A ring magnet on a motor's shaft tells three Hall latches the rotor's angle. Design its carrier.

Datum: a shaft shoulder; all distances run rearwards from it. The shaft seat there is 20.045 h6, and the rear bearing begins at 25. The magnet is 50 outside, 36.1 inside and 4 thick, is glued on, and must have its rear face at 20. The latches' board stands at 22.4 with the latches at radius 21.5. The winding's connections reach back to 8, with 30.5 inner radius. The finished rotor is pushed through a stator bore of 54 with the carrier already on it.

It turns at up to 2,000 rpm, reversing, and runs up to 50 K warmer than when assembled. The angle must never slip. 400 a year.

The angle must not slip, so the hub is pressed on: a reamed 20 H7 bore on the ground seat leaves 0.011 to 0.045 of interference. That rules out aluminium, which at 50 K grows 0.011 more than the shaft and could lose its grip. C45 grows with the shaft, and also backs the magnet with iron.

It is one turned piece. Its length of 20 sets the magnet's place from the shoulder. Behind a sleeve 28 across, a disc, 50 across and 3 thick, carries the magnet's front face, and a step of 36 by 4 centres it with 0.05 for glue. The disc starts at 13, 5 mm behind the winding's connections, and its 50 passes the stator bore with 2 to spare all round.

The model, in build123d:

```python
"""Sensor hub. z = 0 is the shaft's shoulder, and rearwards is -z."""

from build123d import *

LEAD_IN = 0.5  # chamfer of bores and spigots
HUB_BORE = 20
SLEEVE_D, SENSOR_HUB_L, SENSOR_DISC_T = 28, 20, 3
SENSOR_MAGNET_OD, SENSOR_SEAT_D, SENSOR_MAGNET_T = 50, 36, 4


def section(points):
    """Half of a turned piece, as (radius, z)."""
    with BuildSketch(Plane.XZ, mode=Mode.PRIVATE) as half:
        Polygon(*points, align=None)
    return half.sketch


r, seat, disc = HUB_BORE / 2, SENSOR_SEAT_D / 2, SENSOR_MAGNET_T - SENSOR_HUB_L
with BuildPart() as hub:
    revolve(section([(r + LEAD_IN, 0), (SLEEVE_D / 2, 0), (SLEEVE_D / 2, disc + SENSOR_DISC_T), (SENSOR_MAGNET_OD / 2, disc + SENSOR_DISC_T), (SENSOR_MAGNET_OD / 2, disc), (seat, disc),
                     (seat, LEAD_IN - SENSOR_HUB_L), (seat - LEAD_IN, -SENSOR_HUB_L), (r + LEAD_IN, -SENSOR_HUB_L), (r, LEAD_IN - SENSOR_HUB_L), (r, -LEAD_IN)]), Axis.Z)

result = hub.part
```
